Two hardened steel laps, stacked in the 7 mm thick head of a cuticle nipper, need a permanent pivot. Taking the plane between them as datum, the lower lap is 3.49 mm thick, its outer face 3.5 mm down, and must turn freely with no more than 0.05 mm of play; the upper reaches 3.5 mm up and must stay fast to the pivot. Both are about 9 mm wide here, and their holes will be made to suit. The head slides on skin, so both ends finish flush. Cutting puts about 210 N across the datum plane, and forcing the handles open puts 950 N there. The joint is steam-sterilised at 134 °C. The yearly need is 60,000.

One lap must turn and the other must not, so a plain shank won't do: spreading its end would clamp both. I step it at the datum plane. Below is a 4.47 mm journal for a 4.5 mm bore, 3.5 mm long to the lower face, so it is 0.01 mm longer than the turning lap is thick. Above is a 3.5 mm tail. When the tail is spread, the upper lap is gripped between the step and the tail's cone, and the lower lap stays free.

Both ends are 90° cones about 0.8 mm deep, which hold the laps together and can be ground flush.

The tail is the weakest section: 950 N over 9.6 mm² is 99 MPa of mean shear, under annealed 304's 120 but to be tested. That steel also spreads without cracking and stands the steam. I head the rivet from wire and grind cone, journal, step and tail in one plunge, so they run true.

CAD program (OpenSCAD, mm):

```openscad
// Rivet, as set and ground flush. It goes in with a straight tail, about 0.4 mm longer to fill the upper cone, plus grinding stock.

$fn = 96;

HALF_T = 3.5;
JOURNAL_D = 4.5;
TAIL_D = 3.5;
SINK = 0.8;
PIVOT_PLAY = 0.03;

journal = (JOURNAL_D - PIVOT_PLAY) / 2;
tail = TAIL_D / 2;

module rivet() {
    rotate_extrude()
        polygon([
            [0, -HALF_T],
            [JOURNAL_D / 2 + SINK, -HALF_T],
            [journal, SINK + PIVOT_PLAY / 2 - HALF_T],
            [journal, 0],
            [tail, 0],
            [tail, HALF_T - SINK],
            [tail + SINK, HALF_T],
            [0, HALF_T],
        ]);
}

rivet();
```
